Design the piece between a robot's tool flange and a small electric gripper. Datum: the flange's front face, x outward.

- Flange, ISO 9409-1-31.5-4-M5: 40 mm outside diameter, four M5 threads on a 31.5 mm circle, and a 5 mm dowel on the same circle, standing 5 mm proud.
- Gripper: body 40 × 26 mm. Each of the two sides that lie 40 mm apart has two M3 threads, 18 mm apart, 7 mm deep and 6 mm from the gripper's back.
- A pointed reference pin with an M5 stud, 6.5 mm long, and a 7 mm shoulder. It leans 35° forward from square to one of those sides, in the gripper's middle plane.
- A cable clip with an M4 screw.
- Gripper and load: up to 7 kg, centred 100 mm ahead of the flange.
- The gripper must return to the same place after a change.
- 1,500 a year.

The gripper is held by its sides, so the adapter is a U: a floor with two cheeks, 10 mm thick, 40 mm apart. It is milled from 6061-T6 bar, 46 × 60 × 28 mm.

At the back a 40 mm seat, 8 mm deep, goes over the flange and centres the tool. The dowel only sets the angle, so it stands in a short slot with 0.2 mm of play each way toward the centre. Otherwise dowel and seat would fight.

The floor is 8 mm thick. The M5 heads are sunk to leave 2.8 mm under them, which puts their tops 0.2 mm below the gripper's back. The static moment is 69 N × 0.1 m = 6.9 N m. As the wrist turns, a single M5 takes up to 6.9 N m / 31.5 mm, about 220 N. In the cheeks the M3 heads are sunk 3 mm.

The pin's seat and M5 thread are cut at 35° into the outer face of one cheek, between the gripper's screws. The clip's M4 thread is in the other. The drill for the M5 breaks out by up to 1.6 mm in the corner between cheek and floor. The stud ends short of it. The edge there is deburred after tapping, since a burr would keep the gripper off its faces.

The gripper's body covers the M5 heads, so at a change it comes off by its M3 screws, and their 3.4 mm holes alone would let it shift 0.2 mm each way along the cheeks. So a 4 × 10 mm dowel stands in the floor, midway between the cheeks and 15 mm from the centre, on the side away from the clip, where it touches the gripper's side. It is pressed in 6 mm deep and stands 4 mm proud. Its hole is reamed right through, since a blind one would leave only 0.3 mm of floor under the drill's point. The gripper is pushed onto the floor and against this dowel while its screws are tightened, and so returns to the same place.

The model, in CadQuery:

```python
"""Tool adapter."""

import math
import cadquery as cq

LEAD_IN = 0.5
PITCH = {3: 0.5, 4: 0.7, 5: 0.8, 6: 1, 8: 1.25, 10: 1.5, 12: 1, 16: 1.5}  # M12 and M16 fine
CLEARANCE = {3: 3.4, 4: 4.5, 5: 5.5, 6: 6.6, 8: 9, 10: 11, 12: 13.5}
HEAD = {3: 5.5, 4: 7, 5: 8.5, 6: 10, 8: 13, 10: 16, 12: 18}  # ISO 4762


def tap(m, depth, lip=20):
    """A tapped hole below the origin, with its stock drill going on past the thread."""
    drill, end = round(m - PITCH[m], 1), -depth - 2 * PITCH[m]
    tip = end - drill / 2 * math.tan(math.radians(lip))
    profile = [(0, 0), (m / 2, 0), (m / 2, -depth), (drill / 2, -depth), (drill / 2, end), (0, tip)]
    return cq.Workplane("XZ").polyline(profile).close().revolve(360, (0, 0), (0, 1)).val()


TOOL_D = 40
TOOL_CIRCLE = 31.5
GRIPPER_WIDTH = 40
GRIPPER_X = 8
ADAPTER_X = (-8, 20)
SIDE_PIN_PLACE = cq.Location((13, 0, 27.5), (0, 1, 0), 35)
ADAPTER_GRIP = 2.8
ADAPTER_SLOT_PLAY = 0.2  # the dowel's slot is short, since the seat's wall stands close by

back = cq.Workplane("YZ", origin=(ADAPTER_X[0], 0, 0))
floor = cq.Workplane("YZ", origin=(GRIPPER_X, 0, 0))

adapter = back.rect(46, 60).extrude(ADAPTER_X[1] - ADAPTER_X[0]).edges("|X").fillet(4)
adapter = adapter.cut(floor.rect(80, GRIPPER_WIDTH).extrude(ADAPTER_X[1] - GRIPPER_X))

# the tool's seat
adapter = (
    adapter.copyWorkplane(back)
    .circle(TOOL_D / 2)
    .cutBlind(-ADAPTER_X[0])
    .edges(cq.selectors.NearestToPointSelector((ADAPTER_X[0], 0, 0)))
    .chamfer(LEAD_IN)
)

# the tool's screws
adapter = (
    adapter.copyWorkplane(floor)
    .polarArray(TOOL_CIRCLE / 2, 45, 360, 4)
    .cboreHole(CLEARANCE[5], HEAD[5] + 1, GRIPPER_X - ADAPTER_GRIP)
)

# the slot for the tool's dowel
adapter = (
    adapter.copyWorkplane(cq.Workplane("YZ"))
    .center(0, TOOL_CIRCLE / 2)
    .slot2D(5 + 2 * ADAPTER_SLOT_PLAY, 5, 90)
    .cutBlind(6)
    .edges(cq.selectors.BoxSelector((-0.1, -3, 13), (0.1, 3, 19)))
    .chamfer(LEAD_IN)
)

# for a cable clip
adapter = adapter.cut(tap(4, 6).moved(cq.Location(cq.Plane((12, 23, -24), (1, 0, 0), (0, 1, 0)))))

# for a 4 x 10 dowel, pressed in 6 deep, that stops the gripper's side
adapter = adapter.copyWorkplane(floor).pushPoints([(-15, 0)]).cskHole(4, 4 + 2 * LEAD_IN, 90)

# the gripper's screws
for side in (1, -1):
    cheek = cq.Workplane(cq.Plane((0, 0, side * 30), (1, 0, 0), (0, 0, side)))
    adapter = (
        adapter.copyWorkplane(cheek)
        .pushPoints([(14, -9), (14, 9)])
        .cboreHole(CLEARANCE[3], HEAD[3] + 1, 3, depth=12)
    )

# the side pin: it breaks out between cheek and floor, and is deburred there
adapter = adapter.cut(cq.Workplane("XY").circle(8 / 2).extrude(8).val().moved(SIDE_PIN_PLACE))
adapter = adapter.cut(tap(5, 8, 31).moved(SIDE_PIN_PLACE))  # drills have 140 degree points, those for holes on a slant 118

result = adapter
```
